- Inner lining of an incubator's outer door. It is heated from behind, and latch knobs stand into it when the door is shut.
- Datum: centre of the opening in the door's steel frame, and the frame's chamber-side face; depths run into the door.
- The frame's opening is 580 x 722 mm. Twelve M4 nuts surround it: x = ±297 at z = 0, ±240; z = ±368 at x = 0, ±240.
- The door seal's 2 mm foot lies under the lining's edge; spacers at the screws hold 1.6 mm.
- Knobs reach 36.8 mm deep. A latch tongue reaches x = 286 at 9 to 13 mm deep.
- Insulation begins 43.8 mm deep. Between it and the lining go a 1 mm foil heater and a sensor lead, 2.7 mm high.
- 170 W at 230 V; up to 180 °C; some dew; ethanol.
- An M4 earth stud is welded to the lining's back after folding, at x = -240, z = -335.
- 1,000 a year.

The lining has to be a tray: deep enough for the knobs, shallow enough for the heater. I fold it from 0.91 mm 304, which is easy to wipe and thin enough to warm quickly. Laser and press brake do it without a draw tool.

It is 578 x 720 mm and 43 mm deep. With the spacers this puts its floor 39.6 mm into the door, 2.8 mm beyond the knobs, and leaves 3.3 mm behind it for the heater and the sensor lead. The side wall clears the latch tongue by 2 mm. Both gaps are small, so the door must hang true.

Lips 14 mm wide run round it with twelve 4.5 mm holes. They press the seal's foot from 2 to 1.6 mm.

The corners are folded but not welded. Each keeps a slit of 1.3 mm, which opens to a hole 2.8 mm square where the lips end. Left open, it would let dew and ethanol run into the door, where the mains heater and its wires lie. So once the lining is screwed on, I have each slit filled with non-sag silicone sealant for 250 °C, from the floor out to the seal's foot, and lapped 3 mm onto the steel on both sides. It must cure before the door is first heated. Even then, users should wipe there rather than spray. Whoever takes the lining off has to cut the sealant, and must seal the corners anew.

The model, in CadQuery, is the folded sheet alone; the earth stud and the sealant are added later:

```python
"""Door skin.

x is the brief's x, and y is its z. Here z runs into the door from the lips'
chamber-side face, which lies 2.51 mm before the frame's face.
The corner slits are filled with silicone sealant once the skin is screwed on.
"""

import cadquery as cq

THIN = 0.91
M4 = 4.5
SKIN_W = 578
SKIN_H = 720
SKIN_D = 43
SKIN_LIP = 14
SKIN_SCREW = 8
SKIN_PITCH = 240
SKIN_SCREWS = [(x * (SKIN_W / 2 + SKIN_SCREW), k * SKIN_PITCH) for x in (-1, 1) for k in (-1, 0, 1)] + [(k * SKIN_PITCH, z * (SKIN_H / 2 + SKIN_SCREW)) for z in (-1, 1) for k in (-1, 0, 1)]


def bent(plane, a, length, depth, lip, t):
    """A bent strip: a top, two walls and two outward lips, with inner bend radius t."""
    half = (
        cq.Workplane(plane)
        .moveTo(a + lip, t)
        .lineTo(a + t, t)
        .tangentArcPoint((-t, t))
        .lineTo(a, depth - 2 * t)
        .tangentArcPoint((-2 * t, 2 * t))
        .lineTo(0, depth)
        .lineTo(0, depth - t)
        .lineTo(a - 2 * t, depth - t)
        .tangentArcPoint((t, -t))
        .lineTo(a - t, 2 * t)
        .tangentArcPoint((2 * t, -2 * t))
        .lineTo(a + lip, 0)
        .close()
        .extrude(length / 2, both=True)
    )
    return half.union(half.rotate((0, 0, 0), (0, 0, 1), 180))


def hat(w, l, depth, lip, t):
    """A pan that lies on its four outward lips."""
    sides = bent("XZ", w / 2, l - 4 * t, depth, lip, t)
    ends = bent("YZ", l / 2, w - 4 * t, depth, lip, t)
    return sides.union(ends)


screw_holes = cq.Workplane("XY").pushPoints(SKIN_SCREWS).circle(M4 / 2).extrude(4, both=True)

result = hat(SKIN_W, SKIN_H, SKIN_D, SKIN_LIP, THIN).cut(screw_holes)
```
